Each servo motor has two angled cable outlets that fitters turn by hand, so 8,000 of these elbows are needed a year. Zero is the collar's top face, on the upright swivel axis.

**Below, on the motor:** a neck 15.9 mm across up to 8.1, then 14.7 up to 12.2, where a 12 x 1.5 O-ring sits at 10.2. A groove, root 13 mm and 2.2 wide at height 6, is there to retain the elbow with a 2 x 16 pin. A spring band on the neck needs a 16 mm bore to rub on. The collar has a curved track, 10 mm mean radius, 3 wide, 3 deep and 290° long between the centres of its round ends, which must stop the elbow after 270°.

**At the side, horizontal:** an M23 x 1 plug with a 20 mm nose, entering 10 mm. Behind it a plastic insert, 18.44 mm across and 16 long, with a 20 mm front flange, two outward snap arms and a key.

**Also:** 5 N m against the stop, coolant spray, room for eight leads to bend. Free room: 14.5 mm to each side of the axis, 49 mm high.

Two bores meet at a right angle, behind a thin mouth with a fine thread: a job for zinc die casting. Two slides form the rooms. 0.3 mm of stock is left for boring, and 0.8 mm a side for turning the barrel down to the thread's 23 mm.

The upright body is 25 mm across and 36 mm high. The barrel's axis lies at 19.5 mm and it reaches 36 mm out, which leaves the leads an open bend behind the insert. A hollow web supports it from below.

The swivel's bore steps from 16 to 14.8 mm, with a cone that eases in the O-ring. The pin's hole opens only into the wider part, so the ring passes it without touching and the hole stays outside the seal. A dog underneath, 20° long between the centres of its round ends, runs in the track. At 5 N m it takes 500 N over 15 mm², or 33 MPa.

The mouth is 20.1 mm for the plug's nose. That leaves only about 0.8 mm under the thread's root, the weakest wall. A groove catches the insert's arms, and a slot takes its key. The back carries a raised strip and a lug.

The part in CadQuery (millimetres):

```python
"""Connector shell."""

import math
import cadquery as cq

DRAFT = 1.5
LEAD = 0.5  # lead-in chamfer
BARB = 0.4
SWIVEL_D = 16
SWIVEL_L = 12.2
SWIVEL_STEP = 8.1
SWIVEL_SEAL_D = 14.8
PIN_D = 2
PIN_L = 16
PIN_Z = 6
PIN_ROOT = 6.5
PIN_Y = PIN_ROOT + PIN_D / 2 + 0.1
STOP_R, STOP_W, STOP_DEPTH, STOP_PLAY, STOP_ARC = 10, 3, 3, 0.3, 20  # a dog under each shell runs in a track of the collar, whose ends are the stops
SHELL_D, SHELL_H, SHELL_ROOF = 25, 36, 2.5
BARREL_D, BARREL_L, BARREL_Z = 24.6, 36, 19.5
HEEL_W, HEEL_L = 19, 22  # the web under the barrel
HEEL_CORE_W, HEEL_CORE_L, HEEL_CORE_H, HEEL_CORE_Y = 14, 7.5, 7.8, 15.8
LUG_W, LUG_OUT, LUG_FROM, LUG_TO, STRIP_OUT = 6.5, 1.5, 3.5, 16, 0.3
NOTCH_Y, NOTCH_H = 5, 9
THREAD_D, THREAD_FROM, THREAD_RELIEF = 23, 24.5, 21.4  # M23 x 1 receptacle
MOUTH_D, MOUTH_FROM = 20.1, 25  # it takes the 20 nose of an M23 plug
INSERT_D = 18.5
INSERT_FROM = 10
INSERT_KEY_W = 4
INSERT_KEY_TO = 8.45
CATCH_TO = 10.5


def slope(degrees):
    return math.tan(math.radians(degrees))


def broken(outline):
    """A turned outline with its chamfers cut: plain corners (diameter, z)."""
    corners = []
    for k, (d, z, *edge) in enumerate(outline):
        for other in (outline[k - 1], outline[(k + 1) % len(outline)]) if edge else ():
            share = edge[0] / math.hypot((other[0] - d) / 2, other[1] - z)
            corners.append((d + (other[0] - d) * share, z + (other[1] - z) * share))
        if not edge:
            corners.append((d, z))
    return corners


def turned(plane, *outline):
    """Half of a turned section, revolved about the y axis of its plane."""
    points = [(d / 2, z) for d, z in broken(outline)]
    return cq.Workplane(plane).polyline(points).close().revolve(360, (0, 0, 0), (0, 1, 0))


def rounded(width, height, radius):
    return cq.Sketch().rect(width, height).vertices().fillet(radius)


def dog_end(radius, side):
    """Where the round end of the dog crosses a radius about the swivel."""
    angle = math.acos((radius**2 + STOP_R**2 - (STOP_W / 2) ** 2) / (2 * radius * STOP_R))
    angle = side * (angle + math.radians(STOP_ARC / 2))
    return radius * math.sin(angle), radius * math.cos(angle)


UPRIGHT = cq.Plane.named("XZ")
BARREL = cq.Plane(origin=(0, 0, BARREL_Z), xDir=(1, 0, 0), normal=(0, 0, 1))  # the barrel runs along y
SHELL_STOCK = 0.3
PASSAGE_D = 15.4  # behind the insert
BARREL_NOSE = [(INSERT_D - 4, BARREL_L), (THREAD_D, BARREL_L, 0.6), (THREAD_D, THREAD_FROM - 2)]
BARREL_GROOVE = (THREAD_RELIEF, THREAD_FROM - 2, THREAD_FROM)
BARREL_BORE = [(MOUTH_D + 2, BARREL_L), (MOUTH_D, BARREL_L, 0.3), (MOUTH_D, MOUTH_FROM), (INSERT_D, MOUTH_FROM, LEAD), (INSERT_D, INSERT_FROM), (PASSAGE_D - 1, INSERT_FROM)]
INSERT_GROOVE = (INSERT_D + 2 * BARB + 0.2, INSERT_FROM + CATCH_TO - 1.5, INSERT_FROM + CATCH_TO + 0.1)
SWIVEL_SEAT, SEAT_STEP = SWIVEL_L + 0.5, SWIVEL_STEP + 0.2
SEAT_LEAD_D = SWIVEL_SEAL_D + 0.8  # a 60 degree cone eases the O-ring in
SWIVEL_SEAT_BORE = [(SWIVEL_D, 0), (SWIVEL_D, SEAT_STEP), (SEAT_LEAD_D, SEAT_STEP), (SWIVEL_SEAL_D, SEAT_STEP + (SEAT_LEAD_D - SWIVEL_SEAL_D) / 2 / slope(30)), (SWIVEL_SEAL_D, SWIVEL_SEAT)]


def shell_cores():
    """The rooms that the two slides form, from below and through the barrel."""
    s = 2 * SHELL_STOCK
    upright = turned(
        UPRIGHT,
        (0, 0),
        (SWIVEL_D + 2 * LEAD, 0),
        (SWIVEL_D - s + 0.1, LEAD + SHELL_STOCK - 0.05),
        (SWIVEL_D - s - 0.2, SEAT_STEP - SHELL_STOCK),
        (SWIVEL_SEAL_D - s + 0.1, SEAT_STEP - SHELL_STOCK),
        (SWIVEL_SEAL_D - s - 0.9, SHELL_H - SHELL_ROOF, 1.5),
        (0, SHELL_H - SHELL_ROOF),
    )
    # a pocket in the heel
    pocket = (
        cq.Workplane("XY", origin=(0, HEEL_CORE_Y, 0))
        .placeSketch(rounded(HEEL_CORE_W, HEEL_CORE_L, 2))
        .extrude(HEEL_CORE_H, taper=1.5)
    )
    nose = turned(
        BARREL,
        (0, 0),
        (PASSAGE_D - 2.8, 0),
        (PASSAGE_D, INSERT_FROM + SHELL_STOCK),
        (INSERT_D - s - 0.4, INSERT_FROM + SHELL_STOCK),
        (INSERT_D - s + 0.1, MOUTH_FROM + SHELL_STOCK),
        (MOUTH_D - s - 0.3, MOUTH_FROM + SHELL_STOCK),
        (MOUTH_D - s + 0.1, BARREL_L + s),
        (0, BARREL_L + s),
    )
    # the slot for the insert's key
    side, top = (INSERT_KEY_W + 0.3) / 2, INSERT_KEY_TO + 0.15
    corner = math.sqrt(top**2 - side**2)
    key = (
        cq.Workplane("XZ", origin=(0, INSERT_FROM + SHELL_STOCK, BARREL_Z))
        .moveTo(-side, 0)
        .lineTo(side, 0)
        .lineTo(side, corner)
        .threePointArc((0, top), (-side, corner))
        .close()
        .extrude(4, taper=1)
    )
    return upright.union(pocket), nose.union(key)


def shell_casting():
    r = SHELL_D / 2
    # the top is crowned for draft
    casting = (
        turned(UPRIGHT, (0, 0), (SHELL_D, 0), (SHELL_D, SHELL_H - r * slope(DRAFT)), (0, SHELL_H))
        .edges("%CIRCLE")
        .edges(">Z")
        .fillet(1.5)
    )
    barrel = turned(
        BARREL,
        (0, 0),
        (BARREL_D, 0),
        (BARREL_D, BARREL_L + SHELL_STOCK),
        (MOUTH_D - 2, BARREL_L + 2 * SHELL_STOCK),  # draft on its end
        (0, BARREL_L + 2 * SHELL_STOCK),
    )
    side, corner = HEEL_W / 2, HEEL_L - HEEL_W / 2 * slope(DRAFT)
    heel = (
        cq.Workplane("XY")
        .polyline([(-side, 0), (side, 0), (side, corner), (0, HEEL_L), (-side, corner)])
        .close()
        .extrude(BARREL_Z)
        .edges("|Z")
        .edges(">>Y[1]")
        .fillet(1.5)
    )
    casting = casting.union(barrel).union(heel)

    for out, low, high in ((STRIP_OUT, LUG_FROM + 2, SHELL_H - 1.6), (LUG_OUT, LUG_FROM, LUG_TO)):  # the strip and the lug on the back
        lug = (
            cq.Workplane("YZ", origin=(0, -r + 0.5, (low + high) / 2))
            .placeSketch(rounded(2 * out + 1, high - low, out / 2 + 0.2))
            .extrude(LUG_W / 2, taper=1)
            .mirror("YZ", union=True)
        )
        casting = casting.union(lug)

    # a notch at each end of the cross pin
    notch = (
        cq.Workplane("YZ", origin=(PIN_L / 2, -NOTCH_Y - 2.5, 0))
        .slot2D(2 * NOTCH_H, 5, 90)
        .extrude(4, taper=-2)
    )
    casting = casting.cut(notch).cut(notch.mirror("YZ"))

    # the dog
    outer, inner = STOP_R + STOP_W / 2 - STOP_PLAY, STOP_R - STOP_W / 2 + STOP_PLAY
    dog = (
        cq.Workplane("XY")
        .moveTo(*dog_end(outer, -1))
        .threePointArc((0, outer), dog_end(outer, 1))
        .threePointArc(dog_end(STOP_R, 1), dog_end(inner, 1))
        .threePointArc((0, inner), dog_end(inner, -1))
        .threePointArc(dog_end(STOP_R, -1), dog_end(outer, -1))
        .close()
        .extrude(STOP_PLAY - STOP_DEPTH)
    )
    casting = casting.union(dog)

    for core in shell_cores():
        casting = casting.cut(core)
    return casting


def barrel_cut():
    cut = turned(BARREL, *BARREL_NOSE, (SHELL_D + 2, THREAD_FROM - 2), (SHELL_D + 2, BARREL_L + 2), (INSERT_D - 4, BARREL_L + 2))
    root, low, high = BARREL_GROOVE
    cut = cut.union(turned(BARREL, (root, low), (root + 5, low), (root + 5, high), (root, high)))
    root, low, high = INSERT_GROOVE
    cut = cut.union(turned(BARREL, (INSERT_D - 1, low), (root, low), (root, high), (INSERT_D - 1, high)))
    return cut.union(turned(BARREL, *BARREL_BORE, (PASSAGE_D - 1, BARREL_L + 1), (MOUTH_D + 2, BARREL_L + 1)))


swivel_seat = turned(UPRIGHT, (0, 0), *SWIVEL_SEAT_BORE, (0, SWIVEL_SEAT))
pin_hole = cq.Workplane("YZ", origin=(0, -PIN_Y, PIN_Z)).circle(PIN_D / 2).extrude(SHELL_D, both=True)

result = shell_casting().cut(swivel_seat).cut(barrel_cut()).cut(pin_hole)
```
